Small pinion in a servo's gear train. It carries a wheel and drives the next gear. Datum: face of the thrust bush below it, z up.

- Turns on a fixed, hardened 3 mm pin at about 1,040 rpm, in grease. Running play 0.03 mm at most, since it adds to the servo's free play.
- Carries an aluminium wheel from z 0.25 to 2.25, bore 5.0 mm, which must not slip.
- Drives a hardened steel wheel at 12 mm centres: 36 teeth, module 0.5, 20°, profile shift -0.3, z 2.95 to 5.45. Ratio 3 to 1.
- Another gear turns on the same pin from z 6.15. Leave 0.1 mm of end play at each end.
- Torque at stall: 0.19 N m.
- The maker hones bores from 3 mm up and cannot grind teeth.
- 20,000 a year.

A 3 to 1 ratio against 36 teeth means 12 teeth. So few would be undercut, so they take a profile shift of +0.3, which matches the wheel's -0.3 and keeps the 12 mm centres.

At stall the teeth push with 0.19 / 0.003 = 63 N, against a hardened wheel. Brass would wear there, so the pinion is hobbed from 16MnCr5 and case-hardened. Its teeth stay as cut, and 0.035 mm is taken off their thickness to absorb the distortion.

The bore is honed after hardening to 3.03 mm. That leaves about 1 mm of wall under the 5.05 mm root circle.

The wheel presses onto a knurled stub, 5.04 mm over its crests, just under the root circle, so the hob passes over it without marking it. A smooth stub of 5.02 mm would leave the wheel's grip to 0.02 mm of press, which hardening could use up. So 32 straight crests are rolled before hardening, 0.04 mm over the wheel's bore, and bite into the aluminium. Even if hardening took 0.02 mm off their diameter, they would stand 0.01 mm deep in the wheel over a length of 1.7 mm. At stall they push with 0.19 / 0.0025 = 76 N on 32 x 1.7 x 0.01 = 0.54 mm², which is 140 MPa; a heat-treated aluminium alloy bears that. The grooves between them are 0.22 mm deep and leave 0.8 mm of wall. The stub stands 0.15 mm out below the wheel, and that narrow face takes the thrust. Overall length is 5.95 mm.

The model, in CadQuery:

```python
"""Second pinion. Its origin is the lower face of its stub, 0.1 above the brief's datum; the Z_ heights count from the underside of the servo's case."""

import math
import cadquery as cq

LEAD_IN = 0.3
PINION_TEETH = 12
MODULE = {1: 0.4, 2: 0.4, 3: 0.5, 4: 0.6, 5: 0.8}  # by mesh, from the motor on
FACE = {1: 1.6, 2: 2, 3: 2.5, 4: 3.5, 5: 5}
PRESSURE_ANGLE = 20
SHIFT = 0.3  # plus on the pinions, minus on the wheels
BACKLASH = 0.035  # off each gear's teeth, so that no mesh runs tight between its moulded centres
TOOTH_CHAMFER = 0.15
Z_FIRST_WHEEL, WHEEL_GAP = 35, 0.7  # end play takes 0.4 of the gap between two wheels at most
WHEEL_STACK = (1, 2, 3, 5, 4)
Z_WHEEL = {k: Z_FIRST_WHEEL + sum(FACE[below] + WHEEL_GAP for below in WHEEL_STACK[:n]) for n, k in enumerate(WHEEL_STACK)}  # undersides
STUB_PROUD, END_PLAY = 0.15, 0.1
RUNNING_PLAY = {1: 0.04, 2: 0.03, 3: 0.02, 4: 0.02}  # reamed in brass on the fast pin, honed after hardening on the slow pin
SLEEVE_D = 3
WHEEL_BORE = {1: 4, 2: 5}
STUB_PRESS = 0.04  # over the crests of the knurl, which stay just inside the root circle
KNURL_CRESTS, KNURL_DEPTH = 32, 0.22  # straight, about 0.5 apart, rolled before hardening
Z_GEAR_TOP = Z_WHEEL[4] + FACE[4] + STUB_PROUD
Z_PINION = {1: Z_WHEEL[1] - STUB_PROUD, 2: Z_WHEEL[2] - STUB_PROUD, 3: Z_WHEEL[3] - STUB_PROUD, 4: Z_WHEEL[5]}
PINION_L = {1: Z_PINION[3] - END_PLAY - Z_PINION[1], 2: Z_PINION[4] - END_PLAY - Z_PINION[2], 3: Z_GEAR_TOP - Z_PINION[3], 4: Z_GEAR_TOP - Z_PINION[4]}
FAST_PIN_D = 2
SLOW_PIN_D = 3
PIN_D = {1: FAST_PIN_D, 2: SLOW_PIN_D, 3: FAST_PIN_D, 4: SLOW_PIN_D}
GEAR_BORE = {k: SLEEVE_D if k == 3 else PIN_D[k] + RUNNING_PLAY[k] for k in PIN_D}


def polar(radius, angle):
    return radius * math.cos(angle), radius * math.sin(angle)


def tip_d(module, teeth, shift):
    return module * (teeth + 2 + 2 * shift)


def half_tooth(module, teeth, shift, thinning, radius):
    """Half the angle that an involute tooth takes up at a radius."""
    pressure = math.radians(PRESSURE_ANGLE)
    local = math.acos(min(1, module * teeth / 2 * math.cos(pressure) / radius))
    at_pitch = (math.pi / 2 + 2 * shift * math.tan(pressure) - thinning / module) / teeth
    return at_pitch + math.tan(pressure) - pressure - math.tan(local) + local


def tooth_gaps(mesh, teeth, shift, length):
    """All the gaps of a spur gear, round at the root; a tooth points along +x."""
    module, thinning = MODULE[mesh], BACKLASH
    root_r = module * (teeth / 2 - 1.25 + shift)
    start_r = max(module * teeth / 2 * math.cos(math.radians(PRESSURE_ANGLE)), root_r + 0.3 * module)
    end_r = tip_d(module, teeth, shift) / 2 + 0.1 * module
    radii = [start_r + (end_r - start_r) * (k / 4) ** 1.5 for k in range(5)]
    flank = [polar(r, math.pi / teeth - half_tooth(module, teeth, shift, thinning, r)) for r in radii]
    other = [(x, -y) for x, y in flank]
    gap = (
        cq.Workplane("XY")
        .moveTo(*flank[0])
        .spline(flank[1:], includeCurrent=True)
        .lineTo(end_r + module, 0)
        .lineTo(*other[-1])
        .spline(other[-2::-1], includeCurrent=True)
        .threePointArc((root_r, 0), flank[0])
        .close()
        .extrude(length)
    )
    return cq.Workplane("XY").polarArray(0, 180 / teeth, 360, teeth).eachpoint(lambda loc: gap.val().moved(loc))


def pinion_profile(k):
    """The outside of pinion k as (radius, z), from its stub on."""
    stub_r, tip_r, c = (WHEEL_BORE[k] + STUB_PRESS) / 2, tip_d(MODULE[k + 1], PINION_TEETH, SHIFT) / 2, TOOTH_CHAMFER
    stub_l, length = STUB_PROUD + FACE[k], PINION_L[k]
    return [(stub_r - LEAD_IN, 0), (stub_r, LEAD_IN), (stub_r, stub_l), (tip_r, stub_l), (tip_r, length - c), (tip_r - c, length)]


def knurl_grooves(k, length):
    """The V-grooves between the crests of the knurl on pinion k's stub."""
    stub_r, over = (WHEEL_BORE[k] + STUB_PRESS) / 2, 0.02
    groove = (
        cq.Workplane("XY")
        .polyline([(stub_r - KNURL_DEPTH, 0), (stub_r + over, -KNURL_DEPTH - over), (stub_r + over, KNURL_DEPTH + over)])
        .close()
        .extrude(length)
    )
    return cq.Workplane("XY").polarArray(0, 0, 360, KNURL_CRESTS).eachpoint(lambda loc: groove.val().moved(loc))


def gear(profile, bore, mesh, teeth, shift):
    """A turned blank with its teeth."""
    length = profile[-1][1]
    blank = (
        cq.Workplane("XZ")
        .polyline([(bore / 2, 0), *profile, (bore / 2, length)])
        .close()
        .revolve(360, (0, 0, 0), (0, 1, 0))
    )
    return blank.cut(tooth_gaps(mesh, teeth, shift, length))


k = 2

pinion = gear(pinion_profile(k), GEAR_BORE[k], k + 1, PINION_TEETH, SHIFT)
# The knurl stops short of the teeth, where the wheel's bore is chamfered
result = pinion.cut(knurl_grooves(k, STUB_PROUD + FACE[k] - TOOTH_CHAMFER))
```
